Under the roof of a meter box, a part must bridge a hole so that a hand screw inside the box can pull the lid on top down onto the roof. Sizes are in mm from the roof's underside and the hole's centre.

- The hole is 60 across, in a raised area. Across the box, flat roof begins 42 from the centre.
- Four nuts, 11 across, hang 1.5 below the roof's underside at 31 across the box and 25 fore and aft.
- The lid's threaded M6 boss, up to 13 across, ends 6.5 below the roof's underside.
- The screw is M6 x 12 with a 12 shoulder, entered from below. It needs at least 6 of thread in the boss.
- Pull: 400 N by hand.
- Dry but outdoors. Make 20,000 a year.

This is a small beam, loaded at its middle with 400 N over a span of about 90 mm: 400 x 90 / 4 = 9,000 N·mm. A flat 22 x 1.5 mm strip would see over 1,500 MPa at the screw hole. Folded into a channel 9 mm high, the same thickness sees about 160 MPa. So it is galvanised steel, pierced, folded and cut off in a progressive die.

The length of 96 mm gives each end about 6 mm of flat roof to bear on. At 22 mm wide it passes between the nuts with 8.5 mm to spare on each side.

The flanges point up to the roof and the web hangs below. Inside, the channel is 7.5 mm deep. The boss takes 6.5 mm of that, so 1 mm remains for drawing the lid down. The screw then has 9.5 mm in the boss. Its hole is 6.6 mm.

CAD program (CadQuery, mm):

```python
"""Clamp bar. X runs across the box and Z up from the web's underside; the roof's underside is at Z = BAR_H."""

import cadquery as cq

T, BEND_R = 1.5, 1.5
M6_CLEAR = 6.6
BAR_L, BAR_W, BAR_H = 96, 22, 9

inside = (
    cq.Workplane("XY", origin=(0, 0, T))
    .box(BAR_L, BAR_W - 2 * T, BAR_H - T, centered=(True, True, False))
    .edges("|X and <Z")
    .fillet(BEND_R)
)

bar = (
    cq.Workplane("XY")
    .box(BAR_L, BAR_W, BAR_H, centered=(True, True, False))
    .edges("|X and <Z")
    .fillet(BEND_R + T)
    .cut(inside)
    .cut(cq.Workplane("XY").circle(M6_CLEAR / 2).extrude(2 * T, both=True))
)

result = bar
```
